A stainless M4 × 0.7 screw turns 41 times to raise or lower a landing leg, and 1,000 full cycles are expected. Your part is the nut, 400 a year.

It sits in a steel cross pin. Taking the pin's axis as datum: the pin is 10 mm thick there, with a 6 mm hole straight through it and a flat spot face, 8 mm across, 3.3 mm from the axis on the side away from the motor. The mouth of the hole has a 0.3 mm chamfer. The nut must not turn in the pin or come out of it.

Lowering the leg draws the nut toward the motor, and raising it pushes the nut away. Each stroke ends in a stall of 242 N. The thread is greased at assembly and afterwards only when the owner thinks of it.

Brass C360 runs well on stainless steel with little grease, and it is quick to turn and tap. The nut is also the cheaper half of the pair, so it should be the one that wears.

Its shank is 6.03 mm, pressed into the 6 mm hole, which stops it turning and holds it when the screw pushes the other way. The press also closes the thread by about 0.02 mm, which is all the play that the tightest pair of 6H nut and 6g screw has, so I have the M4 tap run through again once the nut is in the pin. That cuts the thread back to 6H, and the chips are washed out before the thread is greased. For the pull toward the motor I add a flange, 7.5 mm across and 1 mm thick, on the spot face. Outside the hole's chamfer that leaves about 10 mm² of contact, or 24 MPa at stall.

The shank is 7.5 mm long, so it ends 4.2 mm past the axis, inside the pin's 5 mm radius. With the flange, the thread is 8.5 mm long, about 12 turns. At 242 N its flanks see roughly 5 MPa, low enough for 1,000 cycles to be a fair aim, though that needs a test.

CAD program (build123d, mm):

```python
"""Nut. Its flange seats on the cross pin's spot face at z = 0, 3.3 from the pin's axis; +z points away from the motor."""

from build123d import *

LEAD_IN = 0.3
NUT_D, NUT_L = 6, 7.5
NUT_FLANGE_D, NUT_FLANGE_T = 7.5, 1
PRESS = 0.03  # closes the thread by about 0.02, so the M4 tap is run through again once the nut is in the pin
SCREW_D = 4


def section(points):
    """The half section of a turned piece, from (radius, height) points."""
    with BuildSketch(Plane.XZ) as half:
        with BuildLine():
            Polyline(points, close=True)
        make_face()
    return half.sketch


r, flange = (NUT_D + PRESS) / 2, NUT_FLANGE_D / 2
with BuildPart() as nut:
    revolve(section([(SCREW_D / 2, NUT_FLANGE_T), (flange, NUT_FLANGE_T), (flange, 0), (r, 0), (r, LEAD_IN - NUT_L), (r - LEAD_IN, -NUT_L), (SCREW_D / 2, -NUT_L)]), Axis.Z)

result = nut.part
```
